We need the upper rear frame plate of a spraying drone, 1,000 a year. Datum: x across, y rearward from the craft's centre.

Two arm feet lie beneath at (±119.6, 119.6), turned 45° outward. Each has six M3 threads, in three rows 21 mm apart along the arm and 40 mm apart across it, and pushes inward with up to 1.9 kN.

- M3 posts: (±24, 118), (±106, 161), (±126, 161).
- M4 threads: (±68, 141), (±95, 204), (±95, 239), (±151, 81), (±151, 103).
- 4 mm dowels: (±151, 92).

A 163 × 90 mm battery drops through at (0, 195). Latches on its short sides hook underneath, out to x = ±84.

The tank ahead fills |x| < 84 up to y = 63, then narrows through (±48, 99) to y = 101. Its 26 × 16 mm pads stand at (±103, 69). A cover encloses the tail at x = ±100 and y = 258.2, with bevelled corners. Expect rain and spray.

The plate is flat and full of holes, so I rout it from 3 mm phenolic laminate, which needs no tool of its own and does not rust.

The two arm feet push against each other across the plate. I keep it solid between them, screw holes apart: 46 mm of laminate remains between the front edge and the battery opening. The crosswise share of 1.9 kN is 1.34 kN, and over 46 × 3 mm that is about 10 MPa.

The opening is 165 × 92 mm, 1 mm clear of the pack all round, with a 1.5 mm chamfer on top to lead it in. The latches then catch 1.5 mm of plate at each end.

Screw holes are 3.4 and 4.5 mm. The dowel holes are 4.02 mm, because the dowels locate the plate. The front edge follows the tank 2 to 4 mm away. Outline and opening have 4 mm corners, which a router cutter leaves without extra work.

CAD program (CadQuery, mm):

```python
"""Rear top plate."""

import math
import cadquery as cq

MOTOR_XY = 505
REAR_SWEEP = 45  # arms against the x axis
REAR_ROOT_AT = 545  # rotor axis to the middle of the root clamp
M3_CLEAR = 3.4
M4_CLEAR = 4.5
PLATE_T = 3
PLATE_R = 4
FRAME_X, TANK_BAY_X = 157, 87  # half the plate's width, and half that of the bay for the tank
CAGE_X, CAGE_BACK, CAGE_CORNER = 100, 258, 12
CAGE_TAIL = [(CAGE_X, CAGE_BACK - CAGE_CORNER), (CAGE_X - CAGE_CORNER, CAGE_BACK)]
REAR_WING = [(50, 103), (TANK_BAY_X, 66), (TANK_BAY_X, 58), (126, 58), (FRAME_X, 74), (FRAME_X, 125), (136, 146)]  # its wide corner lets the tank in one way only
WING_TOP = [(136, 168), (114, 168), (CAGE_X, 192)]
BEAM_BOLT_X = 151
BEAM_BOLTS_REAR = (81, 103)
BEAM_DOWEL_REAR = 92
DOWEL_D = 4
DOWEL_PLAY = 0.02
ROOT_BOLT_PITCH = 21
ROOT_BOLT_Y = 20
ROOT_ROWS = [k * ROOT_BOLT_PITCH for k in (-1, 0, 1)]
LEG_CLAMP_X = 116
LEG_BOLT_X = 10
LEG_BOLT_Y = 13
HANGERS = [(68, 141), (95, 239)]  # pillars that the battery cage hangs from
SIDE_PILLAR, BRIDGE_POST = (95, 204), (24, 118)  # the posts keep the plates from bowing between the rear arms
LEG_REAR_Y = 174
BATTERY_SIZE = (163, 90, 222)
BATTERY_Y = 195
BAY_PLAY = 1
BAY_LEAD = 1.5
SIDES = (-1, 1)


def both(points):
    """Each point of the right side and its twin on the left."""
    return [(s * x, y) for x, y in points for s in SIDES]


def whole(half):
    """A symmetric outline from its right half."""
    return [*half, *((-x, y) for x, y in reversed(half))]


ROOT_BOLTS = [(x, s * ROOT_BOLT_Y) for x in ROOT_ROWS for s in SIDES]


def root_holes(points=ROOT_BOLTS):
    c, s = math.cos(math.radians(REAR_SWEEP)), math.sin(math.radians(REAR_SWEEP))
    return both([(MOTOR_XY + (x - REAR_ROOT_AT) * c - y * s, MOTOR_XY + (x - REAR_ROOT_AT) * s + y * c) for x, y in points])


def leg_holes(y, row):
    return both([(LEG_CLAMP_X + s * LEG_BOLT_X, y + row * LEG_BOLT_Y) for s in SIDES])


def beam_holes(ys):
    return both([(BEAM_BOLT_X, y) for y in ys])


PILLAR_HOLES = both([*HANGERS, SIDE_PILLAR])

DOWEL_HOLE = DOWEL_D + DOWEL_PLAY
BAY_LENGTH, BAY_WIDTH = BATTERY_SIZE[0] + 2 * BAY_PLAY, BATTERY_SIZE[1] + 2 * BAY_PLAY
screws = leg_holes(LEG_REAR_Y, -1)

holes = {M3_CLEAR: root_holes() + both([BRIDGE_POST]) + screws, M4_CLEAR: PILLAR_HOLES + beam_holes(BEAM_BOLTS_REAR), DOWEL_HOLE: beam_holes([BEAM_DOWEL_REAR])}

bay = (
    cq.Workplane("XY")
    .box(BAY_LENGTH, BAY_WIDTH, PLATE_T, centered=(True, True, False))
    .edges("|Z")
    .fillet(PLATE_R)
    .translate((0, BATTERY_Y, 0))
)
bay_rim = cq.selectors.BoxSelector(
    (-BAY_LENGTH / 2 - 1, BATTERY_Y - BAY_WIDTH / 2 - 1, PLATE_T - 1),
    (BAY_LENGTH / 2 + 1, BATTERY_Y + BAY_WIDTH / 2 + 1, PLATE_T + 1),
    boundingbox=True,
)

result = (
    cq.Workplane("XY")
    .polyline(whole([*REAR_WING, *WING_TOP, *CAGE_TAIL]))
    .close()
    .extrude(PLATE_T)
    .edges("|Z")
    .fillet(PLATE_R)
    .cut(bay)
    .faces(">Z")
    .edges(bay_rim)
    .chamfer(BAY_LEAD)
)
for d, points in holes.items():
    result = result.pushPoints(points).circle(d / 2).cutThruAll()
```
